Below a robot's torso covers we need a dark trim that closes the underside round the waist. It carries nothing but itself.

Heights are from the underside of the torso's base block, the rest from the robot's middle and hip axis. The block has two M3 threads, 5 mm deep, 30 mm either side and 17 mm ahead. A 40 mm column passes down through the trim, centred 5 mm ahead.

The outer facets are given by their corners (aside, ahead, up): 43, 82, 34; 63, 68, 18; 103, 36, 31; and 42, 48, -9. The bottom is flat at -9. Behind, a facet rises from 50 mm behind at -9 to 88 mm behind at 34. Another cuts off each rear corner; its own corners (aside, behind, up) are 56, 88, 34; 103, 48, 31; and 75, 69, 13. Belly and back covers meet the upper edge, which is level at 34 round the back.

Indoors; 100 a year.

A shallow faceted tray, one a robot, doesn't repay a mould. I print it in PA12 powder and paint it dark. The powder supports the sloping walls while they are built.

The facets are offset inward to give an even 2.2 mm wall. The covers above stop 0.3 mm short of the trim's edge, so the joint shows as a fine line and nothing rubs. A 42 mm hole in the floor leaves 1 mm round the column, enough for print error and small enough to look closed.

Two 9.6 mm bosses stand on the floor and bear against the base block. The M3 screws come from below, with their heads sunk out of sight, and clamp 3 mm of nylon. As the trim carries only itself, two screws are enough.

The part in CadQuery (millimetres):

```python
"""Waist trim. z = 0 is the hip axis, 172 mm below the underside of the base block; -y is the front."""

import cadquery as cq

CLEARANCE = {2.5: 2.9, 3: 3.4, 4: 4.5, 5: 5.5, 6: 6.6, 8: 9}
CAP_HEAD = {3: 5.5, 4: 7, 5: 8.5, 6: 10, 8: 13}
WAIST_Y = -5
WAIST_TOP = 172
WAIST_D = (61, 40)
WALL = 2.2
SEAM = 0.3
BOSS_D = 9.6
BOSS_FLOOR = 3
BACK_Y = 88
GRILLE_Z = 395
WAIST = (114, -43, 350)
BELLY_TOP, BELLY_LOW, FLANK_LOW = (38, -98, 319), (43, -82, 206), (103, -36, 203)
TRIM_TOP, TRIM_LOW = (63, -68, 190), (42, -48, 163)
TRIM_SEAM = [(43, 206), (63, 190), (104, 203), (160, 221)]
TRIM_SCREWS = [(-30, -17), (30, -17)]


def both(points):
    """Half an outline and its mirror image about x = 0."""
    return [*points, *((-x, y) for x, y in reversed(points) if x)]


def facet(a, b, c):
    """The plane through three corners, facing out of the torso."""
    a, b, c = cq.Vector(a), cq.Vector(b), cq.Vector(c)
    normal = (b - a).cross(c - a)
    return cq.Plane(a, normal=normal if normal.dot(a - cq.Vector(0, 0, GRILLE_Z)) > 0 else normal * -1)


def along(a, b, way):
    """The facet through two corners that runs along the x or y axis."""
    return facet(a, b, cq.Vector(a) + cq.Vector(way))


def gem(facets, wall):
    """The convex solid inside the facets and their mirror images."""
    body = cq.Workplane("XY", origin=(0, 0, 200)).box(400, 300, 200)
    for plane in facets:
        o, n = plane.origin, plane.zDir
        for s in (1, -1) if abs(n.x) > 1e-6 else (1,):
            side = cq.Plane((s * o.x, o.y, o.z), normal=(s * n.x, n.y, n.z))
            body = body.cut(cq.Workplane(side).workplane(offset=-wall).rect(1000, 1000).extrude(1000))
    return body


def torso_skin(wall=0.0):
    """The lower end of the torso."""
    X, Y = (1, 0, 0), (0, 1, 0)
    back = [cq.Plane((0, BACK_Y, 0), normal=Y), facet((56, BACK_Y, 206), (103, 48, 203), (146, 50, 473))]
    belly = [along(BELLY_TOP, BELLY_LOW, X), facet(BELLY_TOP, BELLY_LOW, FLANK_LOW)]
    trim = [
        along(BELLY_LOW, TRIM_LOW, X),
        along(FLANK_LOW, TRIM_LOW, Y),
        facet(FLANK_LOW, TRIM_TOP, TRIM_LOW),
        cq.Plane((0, 0, TRIM_LOW[2]), normal=(0, 0, -1)),
        along((0, BACK_Y, 206), (0, 50, TRIM_LOW[2]), X),
    ]
    return gem([*back, *belly, *trim, along(FLANK_LOW, WAIST, Y)], wall)


def above(seam, reach):
    """All above a seam, seen from the front, before (reach > 0) or behind (reach < 0) the side seam."""
    points = both([*seam, (seam[-1][0], 700)])
    return cq.Workplane("XZ", origin=(0, SEAM / 2, 0)).polyline(points).close().extrude(reach)


def above_trim():
    """The trim's seam runs level round the back"""
    return above(TRIM_SEAM, 200).union(above([(160, BELLY_LOW[2])], -200))


def at_screws(z):
    return cq.Workplane("XY", origin=(0, 0, z)).pushPoints(TRIM_SCREWS)


result = (
    torso_skin()
    .cut(torso_skin(WALL))
    .cut(above_trim())
    .cut(cq.Workplane("XY", origin=(0, WAIST_Y, WAIST_TOP)).circle((WAIST_D[1] + 2) / 2).extrude(-10))
)

# Screw bosses that rise from the skin, with their holes
floor = TRIM_LOW[2] + WALL / 2
result = (
    result.union(at_screws(floor).circle(BOSS_D / 2).extrude(WAIST_TOP - floor))
    .cut(at_screws(WAIST_TOP).circle(CLEARANCE[3] / 2).extrude(-90))
    .cut(at_screws(WAIST_TOP - BOSS_FLOOR).circle(CAP_HEAD[3] / 2 + 0.5).extrude(-90))
)
```
